A turret's head, about 120 g, is carried by one arm on the turning pan shaft. Datum: pan axis and the shaft's shoulder, z = 0; -y is the line of fire, and x runs to the right as seen from the front.
- Shaft end: 7.8 diameter, 18.5 long, with a flat 2.8 from the axis on the +x side and M2 threads across it at z = 7 and 14.5.
- Tilt servo: output along +x at y = -11.7, z = 99. Its tabs bear at x = -25 and its case goes 18.5 toward -x. The case is 22.8 long in y, centred at y = -6.4, and 12.2 high. The lead leaves its front end. Two thread-forming 2 x 8 screws hold it through 2.3 holes in its tabs, at y = -20.4 and 7.6.
- Right of x = -12 the head sweeps a 55 radius about the tilt axis; from there it shrinks to 40 at x = -20.
- Hand load: 15 N along y at x = 47.5, z = 115.
- No play on the shaft: it would show as aiming error.
- Black, in plain view. 100 a year.

The servo sits left of the pan axis and the head sweeps the middle, so the column rises on the axis, cranks 34.7 to the left at 46 degrees from upright and ends in a housing round the servo.

Solid PLA, filament printed on supports, makes column and housing in one piece. It stands on the housing's roof, so that the socket prints upright and true. The column is 12.2 across. At the socket's top the hand puts in 15 N x 96 mm = 1.44 N m, which is 10 MPa.

The socket has 0.15 of play round the shaft, but its flat has none. Two countersunk M2 screws from that side draw the arm onto the flat, and their holes lie on the neutral axis of the hand's load.

The servo's pocket is longer than the servo and has a groove for the lead, which passes down to a window in front. Ring grooves, five fins and roof panels are decoration.

The model, in CadQuery:

```python
"""Arm. The shaft's shoulder, z = 0 in the brief, is at z = 78 here; x and y are the same."""

import cadquery as cq

SLIDE = 0.2  # play a side where prints slide or nest
LEAD = 0.4  # lead-in chamfers
CLEAR_2 = 2.2
PILOT_2 = 1.6
TAB_PILOT_L = 7
SERVO_L, SERVO_W, SERVO_DEPTH, SERVO_OFFSET = 22.8, 12.2, 18.5, 5.3
TAB_PITCH = 28
TAB_HOLE_D = 2.3
POCKET_DEPTH = SERVO_DEPTH + 0.3
LEAD_EXIT, LEAD_GROOVE_W, LEAD_ROOM = (SERVO_OFFSET - SERVO_L / 2, 0, -SERVO_DEPTH + 4), 4.2, 1.5
TAB_SCREWS = [(SERVO_OFFSET + s * (TAB_PITCH + TAB_HOLE_D - 2) / 2, 0) for s in (-1, 1)]  # at the outer side of the holes
ARM_D, ARM_Z, TENON_D, TENON_FLAT, TENON_TOP, SOCKET_PLAY = 12.2, 78, 7.8, 2.8, 96.5, 0.15
CROSS_HEAD_D = 4.5
CROSS_Z = (85, 92.5)
CROSS_SINK_D = CROSS_HEAD_D + 0.4
CROSS_EXIT_D = 3.2
CRANK_X, CRANK_Z0, CRANK_Z1, CRANK_BEND = -34.7, 100.5, 134, 6.5
RINGS, RING_FIRST, RING_PITCH = 9, 6.5, 4.3
FLARE = [(146, 11.4, 11.4, 0, 5.6), (152, 13, 13.6, -0.3, 6.2), (158, 17.6, 20.4, -1.6, 7.4), (164, 24, 31.5, -3.4, 8), (171.5, 32, 47, -5.5, 8)]  # z, width, length, y, corner
HOUSING_X0, HOUSING_X1, HOUSING_Y0, HOUSING_Y1, HOUSING_TOP = -45, -25, -22.8, 9.8, 184.8
WINDOW_X0, WINDOW_X1, WINDOW_H = -42, -33.1, 8.2
FIN_Y, FIN_PITCH, FIN_H, FIN_TOP, FIN_FEET = 4.3, 5.9, 3.2, 182.8, (164.2, 160, 164.8, 168.8, 170.8)
ROOF_PANEL, ROOF_PITCH = (6.6, 12.6, 0.4), (8.6, 15.4)
TILT_Y = -11.7
TILT_Z = 177

TILT_SERVO = cq.Location(cq.Plane((HOUSING_X1, TILT_Y, TILT_Z), (0, 1, 0), (1, 0, 0)))


def span(x0, x1, y0, y1, z0, z1):
    """A block between two corners."""
    return cq.Workplane(origin=(x0, y0, z0)).box(x1 - x0, y1 - y0, z1 - z0, centered=False)


def servo_pocket():
    """Pocket, lead-in, groove for the lead and two pilot holes for an MG90S, in the servo's own frame."""
    length, width = SERVO_L + 2 * SLIDE, SERVO_W + 2 * SLIDE
    pocket = cq.Workplane(origin=(SERVO_OFFSET, 0, 0)).rect(length, width).extrude(-POCKET_DEPTH)
    lead_in = (
        cq.Workplane(origin=(SERVO_OFFSET, 0, -0.3))
        .rect(length, width)
        .workplane(offset=0.3)
        .rect(length + 0.6, width + 0.6)
        .loft(ruled=True)
    )
    pilots = cq.Workplane().pushPoints(TAB_SCREWS).circle(PILOT_2 / 2).extrude(-TAB_PILOT_L)
    return (
        pocket.union(lead_in)
        # The servo goes in against the far end with its lead in the groove, and slides back when the lead has reached the window
        .union(span(0, SERVO_OFFSET + (SERVO_L + LEAD_ROOM) / 2, -SERVO_W / 2 - SLIDE, SERVO_W / 2 + SLIDE, -POCKET_DEPTH, 0))
        .union(span(LEAD_EXIT[0] - LEAD_ROOM / 2, 0, -LEAD_GROOVE_W / 2, LEAD_GROOVE_W / 2, LEAD_EXIT[2], 0))
        .union(pilots)
    )


def fin(foot):
    plan = (
        cq.Workplane()
        .polyline([(1, -1.9), (1, 1.9), (-FIN_H - 0.2, 0.65), (-FIN_H - 0.2, -0.65)])
        .close()
        .extrude(HOUSING_TOP)
    )
    return (
        cq.Workplane("XZ")
        .polyline([(1, FIN_TOP), (0, FIN_TOP), (-FIN_H, FIN_TOP - 3), (-FIN_H, foot + 3.3), (0, foot), (1, foot)])
        .close()
        .extrude(2, both=True)
        .intersect(plan)
    )


def servo_housing():
    """The box round the tilt servo, flaring out of the arm's column."""
    sections = []
    for z, wide, long, y, corner in FLARE:
        section = cq.Face.makePlane(long, wide, (CRANK_X, y, z))
        sections.append(section.fillet2D(corner, section.Vertices()).outerWire())
    plan = (
        cq.Workplane()
        .polyline([
            (HOUSING_X0, HOUSING_Y0 + 0.6),
            (HOUSING_X0 + 0.6, HOUSING_Y0),
            (HOUSING_X1, HOUSING_Y0),
            (HOUSING_X1, HOUSING_Y1),
            (HOUSING_X0 + 2, HOUSING_Y1),
            (HOUSING_X0, HOUSING_Y1 - 2),
        ])
        .close()
        .extrude(HOUSING_TOP)
    )
    return (
        cq.Workplane(obj=cq.Solid.makeLoft(sections))
        .union(span(HOUSING_X0, HOUSING_X1, HOUSING_Y0, HOUSING_Y1, FLARE[-1][0] - 1, HOUSING_TOP))
        .intersect(plan)
    )


slope = cq.Vector(CRANK_X, 0, CRANK_Z1 - CRANK_Z0).normalized()
middle = TILT_Y + SERVO_OFFSET

path = cq.Wire.makePolygon(
    [(0, 0, ARM_Z), (0, 0, CRANK_Z0), (CRANK_X, 0, CRANK_Z1), (CRANK_X, 0, FLARE[2][0])]
).fillet(CRANK_BEND)
arm = (
    cq.Workplane(cq.Plane((0, 0, ARM_Z), (0, 1, 0), (0, 0, 1)))
    .circle(ARM_D / 2)
    .sweep(path)
    .edges("<Z")
    .chamfer(0.6)
    .union(servo_housing())
)
for k in range(RINGS):
    centre = cq.Vector(0, 0, CRANK_Z0) + slope * (RING_FIRST + k * RING_PITCH)
    arm = arm.cut(cq.Solid.makeTorus(ARM_D / 2 + 0.05, 0.45, centre, slope))
for k, foot in enumerate(FIN_FEET):
    arm = arm.union(fin(foot).translate((HOUSING_X0, FIN_Y - k * FIN_PITCH, 0)))

# Four panels in the roof
panels = (
    cq.Workplane(origin=((HOUSING_X0 + HOUSING_X1) / 2, middle, HOUSING_TOP))
    .rarray(*ROOF_PITCH, 2, 2)
    .rect(*ROOF_PANEL[:2])
    .extrude(-ROOF_PANEL[2])
)
arm = arm.cut(panels)

# Pocket, window and screw holes of the micro servo
arm = arm.cut(servo_pocket().val().moved(TILT_SERVO))
arm = arm.cut(span(WINDOW_X0, WINDOW_X1, HOUSING_Y0, middle, TILT_Z - WINDOW_H / 2, TILT_Z + WINDOW_H / 2))

# Socket for the pan shaft's tenon, which bears on its flat
socket = (
    cq.Workplane(origin=(0, 0, ARM_Z))
    .circle(TENON_D / 2 + SOCKET_PLAY)
    .extrude(TENON_TOP + 0.5 - ARM_Z)
    .cut(span(TENON_FLAT, TENON_FLAT + TENON_D, -TENON_D / 2, TENON_D / 2, ARM_Z, TENON_TOP + 0.5))
)
arm = arm.cut(socket)
arm = arm.cut(
    cq.Solid.makeCone(
        TENON_D / 2 + LEAD, TENON_FLAT - LEAD, TENON_D / 2 - TENON_FLAT + 2 * LEAD, cq.Vector(0, 0, ARM_Z)
    )
)
for side, sink in ((1, CROSS_SINK_D), (-1, CROSS_EXIT_D)):
    arm = (
        arm.copyWorkplane(cq.Workplane(cq.Plane((side * ARM_D / 2, 0, 0), (0, 0, 1), (side, 0, 0))))
        .pushPoints([(z, 0) for z in CROSS_Z])
        .cskHole(CLEAR_2, sink, 90, ARM_D / 2)
    )

result = arm
```
